Design the first segment of a prosthetic hand's middle finger. From the knuckle's axis, y points to the back of the hand and z along the finger, in mm. A 3 mm pin, fixed in the segment, turns in a housing 10.0 wide over its bushes. The middle joint's 2.95 mm pin, free to turn, is at y −3, z 38; the next segment's root there is 8.7 wide. A 2.5 mm drive pin pulls at radius 13.5, 36° above the palm side, and a knock must be able to fold the finger 26° past it. Two coupling bars cross inside from y 3.5, z 6.3 to y −9, z 40.5, up to 8 wide over their pin heads. A spring's leg leans on a wall 3.6 behind the middle pin. Straight, the segment rests on the housing, 13 wide there, at z 1, y 5 to 8, with 1,450 N; the drive pin pulls with 860 N. Adjacent fingers allow 17 of width, and the palm's opening round the root 15.7. 500 a year, in sweat.

Outside this is a finger, inside it is a tunnel for bars and drive. Milling both from solid would take many set-ups, so I cast it in A356 by lost wax. Only the hinge faces and the drive pin's slot are milled, and the holes reamed; nickel plating keeps sweat off and gives the joint a hard bore. The knuckle pin's holes are plugged while the segment is plated: they are reamed to 2.98 for the press fit, and the coat would close them to 2.93, 0.07 under the pin, which could crack the cheeks. That leaves their walls bare, but the pressed pin covers most of them.

It is 15 wide at the root, about 12 at the waist and 13.4 under the middle joint. The root's cheeks stand 10.24 apart, 0.12 clear of the bushes on each side before plating and 0.095 after. At the top, ears 1.2 thick hold the next segment with 0.15 of play a side before plating.

The drive pin runs in an arc slot, 2.65 wide at 13.5 radius, that leaves it 26° of free way. A pull takes the finger along; a knock just slides the slot past the pin.

The root's back edge ends flat at z 1 as the stop. On about 16 mm², 1,450 N makes 90 MPa, so the castings must be ordered in T6.

The part in CadQuery (millimetres):

```python
"""Long proximal."""

import math
import cadquery as cq

HINGE_D = 3
RUN, TIGHT = 0.03, 0.02  # reamed over 3 mm for the pin that turns, before plating; under for the one that is pressed
PLATING = 0.025  # nickel; plated pieces are drawn without it
SEAM = 0.1  # small clearance, as for the drive pin in its slot
FAR = 150
CRANK_R, CRANK_ANGLE, FOLD_ANGLE = 13.5, 36, 26
MIDDLE_Y = -3  # middle joint
STOP_Z = 1
PROXIMAL_FULL = (5, 3)
CHEEK_X, CHEEK_R, CHEEK_ROOM = 5.12, 4.2, (-4.5, 5.2, 4.5)  # inner face, boss, and the barrel's room: front, back, top
STOP_Y = 5
CRANK_D, CRANK_BOSS = 2.5, 3  # the hardened pin bears 650 MPa under the pull of 860 N
CRANK_SLOT = CRANK_D + SEAM + 2 * PLATING
CORE_HALF, CORE_FRONT, CORE_BACK = 3.85, -9.5, [(CHEEK_ROOM[1], 5), (4.4, 14)]
HEAD_ROOM = (4.3, -3.2)  # half width and back of the channel for the pin heads
FRONT_WINDOW = [(4.8, -10), (4.8, 9), (3.2, 11.5), (3.2, 14.6)]  # half, x and z
BACK_WINDOW = [(3.25, -10), (3.25, 2.6), (4, 3.6), (4, 6.5), (3.25, 8), (3.25, 13.5)]
WINDOW_R = 0.8
SCOOP_HALF, SCOOP_DEPTH, SCOOP_Y = 5.2, 12, -6
EAR_R, EAR_IN, EAR_X, EAR_ROOT = 3, 4.5, 5.7, 3.2
SPRING_WIRE = 0.65
SPRING_R = 3.3
SPRING_LEG = 7
PLATED_BORE = HINGE_D + RUN  # 2.98 under its nickel, which is the joint's hard face
Y = cq.Vector(0, 1, 0)


def polar(r, degrees):
    return r * math.cos(math.radians(degrees)), r * math.sin(math.radians(degrees))


CRANK = polar(CRANK_R, 180 - CRANK_ANGLE)


def side(x=0):
    """Sketch plane for (y, z); it extrudes toward +x."""
    return cq.Workplane("YZ", origin=(x, 0, 0))


def front(y=0):
    """Sketch plane for (x, z); it extrudes toward -y."""
    return cq.Workplane("XZ", origin=(0, y, 0))


def belt(plane, discs):
    """The outline of a belt that runs anticlockwise round discs; a negative radius presses in from outside."""
    runs = []
    for (ax, ay, ar), (bx, by, br) in zip(discs, discs[1:] + discs[:1]):
        heading = math.atan2(by - ay, bx - ax) + math.asin((ar - br) / math.hypot(bx - ax, by - ay))
        ox, oy = math.sin(heading), -math.cos(heading)
        runs.append(((ax + ox * ar, ay + oy * ar), (bx + ox * br, by + oy * br)))
    outline = plane.moveTo(*runs[0][0])
    for (_, b), (c, _) in zip(runs, runs[1:] + runs[:1]):
        outline = outline.lineTo(*b)
        if math.dist(b, c) > 1e-6:
            outline = outline.tangentArcPoint(c, relative=False)
    return outline.close()


def both_sides(half):
    return [*half, *[(-x, z) for x, z in reversed(half)]]


def window(half, y, depth):
    return front(y).polyline(both_sides(half)).close().extrude(depth).edges("|Y and >Z").fillet(WINDOW_R)


def blend(rows, z):
    """The row at z, on curves that pass through the given rows and never overshoot them."""
    k = min(max(sum(r[0] <= z for r in rows) - 1, 0), len(rows) - 2)
    h = rows[k + 1][0] - rows[k][0]
    t, row = (z - rows[k][0]) / h, []
    for c in range(1, len(rows[0])):
        before, here, after = (
            (rows[i + 1][c] - rows[i][c]) / (rows[i + 1][0] - rows[i][0])
            for i in (max(k - 1, 0), k, min(k + 1, len(rows) - 2))
        )
        p, q = (2 * here * s / (here + s) if here * s > 0 else 0 for s in (before, after))
        row.append(
            (1 + 2 * t) * (1 - t) ** 2 * rows[k][c]
            + t * (1 - t) ** 2 * h * p
            + t * t * (3 - 2 * t) * rows[k + 1][c]
            + t * t * (t - 1) * h * q
        )
    return row


def oval(turn, full):
    c, s = polar(1, turn)
    r = (abs(c) ** full + abs(s) ** full) ** (-1 / full)
    return r * c, r * s


def limb_section(rows, full, z, count=12):
    """The outline at z; turns of 0 to 180 degrees are its back."""
    half, y0, y1 = blend(rows, z)
    ring = []
    for k in range(2 * count):
        c, s = oval(180 * k / count, full[k < count])
        ring.append(cq.Vector(c * half, (y0 + y1) / 2 + s * (y1 - y0) / 2, z))
    halves = []
    for points, way in ((ring[: count + 1], 1), (ring[count:] + ring[:1], -1)):
        ends = [Y * (way * (points[1] - points[0]).Length), Y * (-way * (points[-1] - points[-2]).Length)]
        halves.append(cq.Edge.makeSpline(points, tangents=ends, parameters=list(range(count + 1)), scale=False))
    return cq.Wire.assembleEdges(halves)


def limb_body(rows, full):
    start, end = rows[0][0], rows[-1][0]
    steps = round((end - start) / 2)
    stations = [start + (end - start) * k / steps for k in range(steps + 1)]
    return cq.Workplane(obj=cq.Solid.makeLoft([limb_section(rows, full, z) for z in stations]))


def proximal_rows(length):
    """z, half width, front, back"""
    return [
        (-5, 7.5, -14.4, 9.4),
        (3, 7.5, -14.6, 9),
        (9, 7, -14.5, 7.8),
        (length / 2 + 2, 6.1, -12.8, 6),
        (length - 7, 6.7, -11.6, 4.9),
        (length - 4.8, 6.5, -11.2, 4.3),
        (length - EAR_ROOT, 5.9, -10.7, 3.4),
    ]


def fold_slot():
    """The arc in which the drive pin lies: a knock folds the finger without loading the drive."""
    a0, a1 = 180 - CRANK_ANGLE - FOLD_ANGLE, 180 - CRANK_ANGLE
    inner, outer = CRANK_R - CRANK_SLOT / 2, CRANK_R + CRANK_SLOT / 2
    return (
        side()
        .moveTo(*polar(outer, a0))
        .threePointArc(polar(outer, (a0 + a1) / 2), polar(outer, a1))
        .tangentArcPoint(polar(inner, a1), relative=False)
        .threePointArc(polar(inner, (a0 + a1) / 2), polar(inner, a0))
        .tangentArcPoint(polar(outer, a0), relative=False)
        .close()
        .extrude(CRANK_R, both=True)
    )


def proximal_core(length):
    """The room for barrel and bars; its back wall bears the spring's leg."""
    leg = MIDDLE_Y + SPRING_R + SPRING_WIRE / 2
    top = length - EAR_ROOT
    bars = (
        side()
        .polyline([
            (CORE_FRONT, -FAR),
            (CORE_BACK[0][0], -FAR),
            *CORE_BACK,
            (leg, length - SPRING_LEG - 1),
            (leg, top),
            (CORE_FRONT, top),
        ])
        .close()
        .extrude(CORE_HALF, both=True)
    )
    heads = (
        side()
        .moveTo(CORE_FRONT, -FAR)
        .rect(HEAD_ROOM[1] - CORE_FRONT, top + FAR, centered=False)
        .extrude(HEAD_ROOM[0], both=True)
    )
    barrel = (
        side()
        .moveTo(CHEEK_ROOM[0], -FAR)
        .rect(CHEEK_ROOM[1] - CHEEK_ROOM[0], CHEEK_ROOM[2] + FAR, centered=False)
        .extrude(CHEEK_X, both=True)
    )
    return bars.union(heads).union(barrel)


def proximal_casting(length):
    top = length - EAR_ROOT
    flank = [
        (0, 0, CHEEK_R),
        (STOP_Y, STOP_Z, 0),
        (CRANK_R, STOP_Z, 0),
        (CRANK_R, length, 0),
        (SCOOP_Y + 2, length, 0),
        (-CRANK_R - 2, length - SCOOP_DEPTH - 4, 0),
        (*CRANK, CRANK_BOSS),
        (-8, -2.4, -4),
    ]
    ear = belt(
        side(EAR_IN),
        [(MIDDLE_Y, length, EAR_R), (MIDDLE_Y - EAR_R + 0.2, top - 2, 0), (MIDDLE_Y + EAR_R + 0.5, top - 2, 0)],
    ).extrude(EAR_X - EAR_IN)
    scoop = front(SCOOP_Y - SEAM).moveTo(0, top).ellipse(SCOOP_HALF, SCOOP_DEPTH - EAR_ROOT).extrude(FAR)
    return (
        limb_body(proximal_rows(length), PROXIMAL_FULL)
        .intersect(belt(side(), flank).extrude(FAR, both=True))
        .union(ear)
        .union(ear.mirror("YZ"))
        .cut(proximal_core(length))
        .cut(window(FRONT_WINDOW, CHEEK_ROOM[0], FAR))
        .cut(window(BACK_WINDOW, MIDDLE_Y + EAR_R, -FAR))
        .cut(scoop)
    )


length = 38

# plug both holes for plating: the pin is pressed into bare metal
pressed = side(-CRANK_R).circle((HINGE_D - TIGHT) / 2).extrude(2 * CRANK_R)
turning = side(-CRANK_R).moveTo(MIDDLE_Y, length).circle(PLATED_BORE / 2).extrude(2 * CRANK_R)

result = proximal_casting(length).cut(pressed).cut(turning).cut(fold_slot())
```
